The main brush of a robot vacuum floats up and down with its gearbox. This part closes the gearbox and forms one of the unit's two pivots. Datum: the gearbox's joint face, z outward; origin on the motor's axis, x toward the roller's axis at x 39.

- Case opening: radii 13, 18.1 and 14.2 round x 0, 21 and 39, joined by tangents.
- Pilot holes for 2.2 mm screws, all at z 0: in the case at (4, 18.5) and (-11, -13.5); in the roller's housing at (40.7, 20.6) and (59.4, 1.3).
- Gear pin, 2 mm, at x 21, ends at z 5.8; 8 N sideways. The gear's 6.8 mm hub reaches z 4.3 and has a gate mark at radius 2.8, up to 0.4 high.
- Pivot bearing: a 6.3 mm bore from z 7.7 to 12.3, its middle at (-5.1, -5.4), leaning 2° toward -y. It swings 9.5° under 10 N.
- Opening in the robot's floor: its edge is at z 7.2; the floor's top lies 1.9 mm below the pin's axis and 3.5 mm below the pivot's.
- Dust and hair. 200,000 a year.

Four jobs meet in one moulding: lid, pin support, bracket and pivot. Glass-filled nylon keeps the gear centres true and wears well enough for a pivot that only rocks.

The shell is 1.8 mm thick and 6.2 mm high. The pin ends at z 5.8, too near the outside for a seat in the plain wall, so a small boss 1 mm high covers it. A ring groove round the pin clears the gear's gate mark.

The boss ends at z 7.2, level with the edge of the floor's opening, and reaches 0.4 mm below the floor's top. With any side play it would land on a straight edge and hold the brush 0.6 mm up. So the floor's designer is asked for a notch in that edge, 1 mm deep and 8 mm long, centred on the pin; side play takes only 0.2 mm of its depth.

Two lugs reach from the roller's axis to the housing's screws. The same cover therefore closes the case and ties it to the housing.

The pivot is a 6 mm stub that stands square to the case, through the bearing's middle. A 9 mm shoulder stops at least 0.6 mm short of the bearing and limits side play: after 0.2 mm its lower edge meets the edge of the floor's opening. With 10 N acting 3.1 mm out from the shoulder, the stub sees 31 / 21 mm³ = 1.5 MPa. Its 2.4 mm bore keeps the plastic even.

A stub that leaned in line with its bearing couldn't leave a mould that opens along z: over its 5.1 mm it would be undercut by 5.1 × tan 2° = 0.18 mm. So stub, shoulder and bore all stand square, with the shoulder's face at z 6.9. Over the bearing's 4.6 mm the 2° takes 0.16 mm of the 0.3 mm play, so the stub still fits.

The model, in OpenSCAD:

```openscad
// Roller gear cover. The joint face, the brief's z 0, lies at z 8.2 here; x and y are the brief's.

$fn = 96;
eps = 0.01;

THIN = 1.8;
THIN_CORNER = 0.9;
SMALL_BOSS = 4.6;
SMALL_CLEAR = 2.4;
ROLLER_FIRST = [0.7, 12, 48];  // module, pinion teeth, gear teeth
ROLLER_SECOND = [0.8, 13, 32];
SHIFT = 0.3;
CASE_SPLIT = 8.2;
CASE_TOP = 14.4;
GEAR_ROOM = 0.8;
DRAFT = 1;
PIN_SEAT = 2.05;
PIN_FLOOR = 0.8;
ROLLER_PIN = [0, 14];
PIN_PLAY = 0.6;
GEAR_GATE_R = 2.8;
GATE_GROOVE_W = 2;
GATE_ROOM = 0.5;
// the axis at the housing's left face; half-angle
ROLLER_X = -85;
ROLLER_Y = 32;
ROLLER_Z = 20.2;
CONE = 2;
DRIVE_RISE = 15;
HOOD_BOSSES = [[-7, 19.5], [-20, -4]];
FLOAT_Y = 76;
FLOAT_Z = 27;
FLOAT_PIN = 6;
SADDLES = [-103, 103.5];
ROLLER_EARS = [[4, 18.5], [-11, -13.5]];

// The centre distance of a spur stage.
function centres(stage) = stage[0] * (stage[1] + stage[2]) / 2;

function tip_r(stage) = stage[0] * (stage[2] / 2 + 1 - SHIFT);

DRIVE_L = centres(ROLLER_FIRST) + centres(ROLLER_SECOND);

// A point square to the roller's axis, in the drive's frame.
function in_drive(p) = [
    DRIVE_L + p[0] * cos(DRIVE_RISE) - p[1] * sin(DRIVE_RISE),
    p[0] * sin(DRIVE_RISE) + p[1] * cos(DRIVE_RISE)
];

// Each circle: x, radius
DRIVE_CIRCLES = [
    [0, 13],
    [centres(ROLLER_FIRST), tip_r(ROLLER_FIRST) + GEAR_ROOM],
    [DRIVE_L, tip_r(ROLLER_SECOND) + GEAR_ROOM]
];
HOOD_SCREWS = [for (b = HOOD_BOSSES) in_drive([-b[0], b[1]])];

pin_at = [centres(ROLLER_FIRST), 0];
pin_top = ROLLER_PIN[1] + PIN_PLAY;

// the bearing's middle
reach = [SADDLES[0] - ROLLER_X, FLOAT_Y - ROLLER_Y, FLOAT_Z - ROLLER_Z];
at = in_drive([-reach[1], reach[0] * sin(CONE) + reach[2] * cos(CONE)]);
pivot_z = reach[2] * sin(CONE) - reach[0] * cos(CONE);

module disc(d, spots, start, end) {
    for (p = spots)
        translate([p[0], p[1], start])
            cylinder(d = d, h = end - start);
}

// Two circles (x, y, radius), joined by their tangents.
module lug(a, b) {
    translate([0, 0, CASE_SPLIT])
        linear_extrude(THIN)
            hull()
                for (c = [a, b])
                    translate([c[0], c[1]])
                        circle(c[2]);
}

module case_body(circles) {
    h = CASE_TOP - CASE_SPLIT;
    hull()
        for (c = circles)
            translate([c[0], 0, CASE_SPLIT])
                cylinder(r1 = c[1] + THIN, r2 = c[1] + THIN - h * tan(DRAFT), h = h);
}

// The room for the gears, with drafted walls and a rounded corner at its roof.
module case_room(circles) {
    h = CASE_TOP - THIN - CASE_SPLIT;
    zc = h - THIN_CORNER;
    steps = 16;
    hull()
        for (c = circles) {
            xc = c[1] - zc * tan(DRAFT) - THIN_CORNER / cos(DRAFT);
            translate([c[0], 0, CASE_SPLIT])
                rotate_extrude()
                    polygon(concat(
                        [[0, -eps], [c[1], -eps], [c[1], 0]],
                        [for (i = [0 : steps])
                            let (a = DRAFT + (90 - DRAFT) * i / steps)
                            [xc + THIN_CORNER * cos(a), zc + THIN_CORNER * sin(a)]],
                        [[0, h]]
                    ));
        }
}

module gate_groove(spot, face) {
    translate([spot[0], spot[1], face - eps])
        linear_extrude(GATE_ROOM + eps)
            difference() {
                circle(d = 2 * GEAR_GATE_R + GATE_GROOVE_W);
                circle(d = 2 * GEAR_GATE_R - GATE_GROOVE_W);
            }
}

module gear_cover() {
    difference() {
        union() {
            for (p = HOOD_SCREWS)
                lug([DRIVE_L, 0, 4], [p[0], p[1], 2.6]);
            case_body(DRIVE_CIRCLES);
            // Ears that reach from the case's wall to each screw.
            for (p = ROLLER_EARS)
                lug([p[0], p[1] * 0.7, (SMALL_BOSS + 0.4) / 2],
                    [p[0], p[1], (SMALL_BOSS + 0.4) / 2]);
            disc(4.5, [pin_at], CASE_TOP - eps, pin_top + PIN_FLOOR);
        }
        case_room(DRIVE_CIRCLES);
        gate_groove(pin_at, CASE_TOP - THIN);
        disc(PIN_SEAT, [pin_at], CASE_SPLIT - eps, pin_top + 0.1);
        disc(SMALL_CLEAR, concat(ROLLER_EARS, HOOD_SCREWS), CASE_SPLIT - eps, CASE_TOP);
    }
}

// the trunnion stands square to the case, so that it leaves the mould; its bearing leans by the cone's angle
module trunnion() {
    disc(FLOAT_PIN, [at], CASE_TOP - 1, pivot_z + 2);
    disc(FLOAT_PIN + 3, [at], CASE_TOP - 1, pivot_z - SMALL_BOSS / 2 - 0.8);
}

difference() {
    union() {
        gear_cover();
        trunnion();
    }
    disc(2.4, [at], CASE_TOP, pivot_z + 2 + eps);
}
```
